This part joins three coloured shells into a corner block of a speed-solving puzzle cube and keeps the block in. Datum: cube's centre; the corner lies toward +x, +y, +z. All interfaces repeat round that diagonal.

The z shell's socket, of 2.6 mm bore, grips 2.32 mm across its ribs, at x = y = 16.7, from z = 23.3 to 26.75. Its hook fits a 3 mm square section centred on y = z = 16.7, between x = 19.6 and 23.1. The shells' lower rims lie 18.5 mm from each axis.

Below them the block runs under its neighbours in circular tracks about all three axes: 18.6 mm radius under the edges, 18.45 mm under the centres. Edges cover the track from 5.0 to 9.15 mm off each middle plane, and have a solid arch inside 5.0 mm.

Loads: 50 N outward along the diagonal; 100 N inward on one shell, passed on through the others. It enters crossing tracks thousands of times, lubricated. Yearly need: 1.6 million.

Three tracks about three axes give the foot its shape: what three cylinders of 18.4 mm radius have in common. That leaves 0.2 mm under the edges' roofs. The foot starts 5.5 mm from each middle plane, 0.5 mm clear of the arches, so 3.65 mm of it lies under each roof. I round its tips to 2.3 mm and its rim to 0.4 mm, so that it runs into a track without catching.

A solid dome would sink, so I hollow it from below to a wall of 1.3 mm at the rim.

A round neck of 3.6 mm rises along the diagonal. The 50 N tug puts 50/10.2 = 4.9 MPa in it. It ends in three 3 mm square bars for the hooks, each with a shoulder and a 2.4 mm peg, 0.08 mm over the ribs' grip. About 3.2 mm² of shoulder lies under a socket, so the 100 N push gives 32 MPa, which ABS bears briefly.

It is injection moulded in ABS, with one peg in the cavity and two in slides.

CAD program (FreeCAD, mm):

```python
"""Corner stem."""

import FreeCAD as App
import Part
from FreeCAD import Vector
from math import radians, sqrt, tan

SIDE = 56
FACE = SIDE / 2
PITCH = SIDE / 3
PLAY = 0.2  # between pieces that slide; between the blocks the springs close it, and it is drawn open
WALL_OUT = (PITCH + PLAY) / 2  # sliding walls of the outer rows
DRAFT = 0.5  # tapers the bars toward their pegs
ROOT_R = 0.3  # inside corners
PEG_D, PEG_TOP, PEG_LEAD = 2.4, 26.2, 0.3
SOCKET_Z = 23.3
NODE, BAR = 16.7, 3  # square bars carry the pegs, and meet this far out on each axis
TRACK_R = 18.5
FOOT_R = TRACK_R - PLAY / 2
FOOT_STEP = 5.5
FOOT_WALL, FOOT_DRAFT, TIP_R, FOOT_RIM_R = 1.2, 4, 2.3, 0.4
NECK_D = 3.6


def slope(angle):
    return tan(radians(angle))


def dome(*profile):
    """What is common to a profile of (radius, height) turned about each of the three axes."""
    x, y, z = Vector(1, 0, 0), Vector(0, 1, 0), Vector(0, 0, 1)
    about_z, about_x, about_y = [
        Part.Face(Part.makePolygon([out * radius + axis * height for radius, height in profile + profile[:1]]))
        .revolve(Vector(0, 0, 0), axis, 90)
        for out, axis in ((x, z), (y, x), (z, y))
    ]
    return about_z.common(about_x).common(about_y)


def foot_blank(radius):
    """A corner's foot, solid; its rims are dished for draft."""
    dish = (radius - FOOT_R) * slope(FOOT_DRAFT)
    return dome((0, FOOT_STEP + FOOT_R * slope(FOOT_DRAFT)), (radius, FOOT_STEP - dish), (radius, 2 * radius), (0, 2 * radius))


def foot_hollow():
    """The room under a corner's foot, which widens toward the rims."""
    low, radius = FOOT_STEP - FOOT_WALL, FOOT_R - FOOT_WALL
    return dome((0, low), (radius, low), (radius - (FACE - low) * slope(FOOT_DRAFT), FACE), (0, FACE))


# A domed foot with rounded tips and rim, which runs into the track without catching
center = Part.Vertex(0, 0, 0)
part = foot_blank(FOOT_R)
part = part.makeFillet(TIP_R, [edge for edge in part.Edges if edge.distToShape(center)[0] < FOOT_R])
rims = [
    rim
    for rim in part.Edges
    if min(rim.CenterOfMass) < FOOT_STEP + TIP_R / 2 and rim.distToShape(center)[0] > FOOT_R
]
part = part.makeFillet(FOOT_RIM_R, rims)
diagonal = Vector(1, 1, 1)
neck = Part.makeCylinder(NECK_D / 2, (NODE - WALL_OUT) * sqrt(3), diagonal * WALL_OUT, diagonal)
neck = neck.rotated(Vector(0, 0, 0), diagonal, 45)
part = part.fuse(neck)
root_box = App.BoundBox(WALL_OUT, WALL_OUT, WALL_OUT, NODE, NODE, NODE)
part = part.makeFillet(ROOT_R, [edge for edge in part.Edges if root_box.isInside(edge.BoundBox)])
part = part.cut(foot_hollow())

# Three bars, each with a shoulder and a peg
low, high = NODE - BAR / 2, NODE + BAR / 2
part = part.fuse(Part.makeBox(BAR, BAR, BAR, Vector(low, low, low)))
inset = (SOCKET_Z - high) * slope(DRAFT)
bar = Part.makeWedge(
    low, high, low, low + inset, low + inset,
    high, SOCKET_Z, high, high - inset, high - inset,
)
peg = Part.makeCylinder(PEG_D / 2, PEG_TOP - SOCKET_Z, Vector(NODE, SOCKET_Z, NODE), Vector(0, 1, 0))
peg = peg.makeChamfer(PEG_LEAD, [edge for edge in peg.Edges if edge.CenterOfMass.y > PEG_TOP - PEG_LEAD])
for angle in (0, 120, 240):
    for piece in (bar, peg):
        part = part.fuse(piece.rotated(Vector(0, 0, 0), diagonal, angle))

result = part
Part.show(result)
```
